- Carries one end of the lower swivel joint of a motion platform's leg, on the inside of an outer cheek.
- Datum: the joint's axis; x toward the corner's nose, z up.
- Needle cup on the axis: 16 mm outside, 10 mm wide, pressed in. A 22 mm thrust washer runs against the plate's inner face, and the joint fills the space beyond.
- The cheek and a 4 mm spacer lie against the outer face, with 6.6 mm holes for M6 screws from outside at (-5, 24.5) and (32, -12.5).
- A tie to the opposite bearing plate enters at (21, -54) with a 9.95 mm pilot. A 5 mm dowel at (43, -36) reaches into the spacer.
- The cheek ends in a round head of 27 mm radius about (-5, 5). Nothing may stand out past it.
- Load: half a leg's peak, 1.69 kN, swinging through 22°.
- 360 a year, indoors.

Two such plates face each other across the leg, and their bearings must line up although the cheeks are only cut and folded sheet. All the accuracy therefore goes into this plate. The bearing seat, the 10 mm pilot hole and the dowel hole are reamed in one jig after laser cutting.

The plate is 10 mm thick, so the cup sits flush with both faces. The seat is 15.98 mm, a press fit for the 16 mm cup in steel, with a lead-in at both ends. At least 11 mm of metal surrounds it, ample for 1.69 kN.

The two screw holes are tapped, because the screws come from outside and no nut could be reached behind the plate. The outline follows the cheek's round head and sloping front edge, then runs down to take in the tie and dowel. The blank is tumbled and powder-coated, with its fits masked. A 24 mm circle round the seat stays bare as well, because the thrust washer would wear through the coat and loosen the joint. This goes for both faces, as the plate is turned over for legs of the other hand.

The model, in CadQuery:

```python
"""Cheek bearing plate. On the outer cheek, with tapped holes.
Drawn lying flat: y is up in the machine, and z runs along the joint's axis from the middle of the plate's thickness."""

import math
import cadquery as cq

PIVOT = (507, -386, 94)  # centre of the lower cardan
LEAD_IN = 0.5
PRESS = 0.03  # interference of the pins, on the diameter
NEEDLE_W = 10
STEEL_SEAT = 15.98
DOWEL_D = 5
HEAD_AT, HEAD_R, HEAD_SLOPE = (502, 99), 27, 43  # the cheeks' round head, and the lean of its front edge
CHEEK_SCREWS = ((502, 118.5), (539, 81.5), (528, 40))
CHEEK_PILOT_D = 10
CHEEK_DOWEL = (550, 58)


def cos(degrees):
    return math.cos(math.radians(degrees))


def sin(degrees):
    return math.sin(math.radians(degrees))


def head_front(z):
    """The point at height z on the cheeks' sloping front edge."""
    return (HEAD_AT[0] + (HEAD_R - (z - HEAD_AT[1]) * sin(HEAD_SLOPE)) / cos(HEAD_SLOPE), z)


HEAD_TANGENT = head_front(HEAD_AT[1] + HEAD_R * sin(HEAD_SLOPE))
PIVOT_XZ = (PIVOT[0], PIVOT[2])


def head_height(x):
    return HEAD_AT[1] + (HEAD_R - (x - HEAD_AT[0]) * cos(HEAD_SLOPE)) / sin(HEAD_SLOPE)


screw = 6

cheek_head = (
    cq.Workplane("XY")
    .workplane(offset=-NEEDLE_W / 2)
    .center(*HEAD_AT)
    .circle(HEAD_R)
    .extrude(NEEDLE_W)
)

plate = (
    cq.Workplane("XY")
    .workplane(offset=-NEEDLE_W / 2)
    .polyline([HEAD_AT, (514, 76), (517, 29), (540, 29), (567, 52), (567, head_height(567)), HEAD_TANGENT])
    .close()
    .extrude(NEEDLE_W)
    .edges("|Z").edges("<Y").fillet(9)
    .edges("|Z").edges(">X").edges("<Y").fillet(6)
    .union(cheek_head)
)

plate = (
    plate.faces(">Z").workplane(origin=(0, 0, 0))
    .pushPoints([PIVOT_XZ]).hole(STEEL_SEAT)
    .pushPoints(CHEEK_SCREWS[:2]).hole(screw)
    .pushPoints(CHEEK_SCREWS[2:]).hole(CHEEK_PILOT_D)
    .pushPoints([CHEEK_DOWEL]).hole(DOWEL_D - PRESS)
)

# lead-in at both ends of the bearing's seat
plate = (
    plate.edges("%CIRCLE")
    .filter(lambda e: abs(e.radius() - STEEL_SEAT / 2) < 1e-4)
    .chamfer(LEAD_IN)
)

result = plate.translate((-PIVOT_XZ[0], -PIVOT_XZ[1], 0))
```
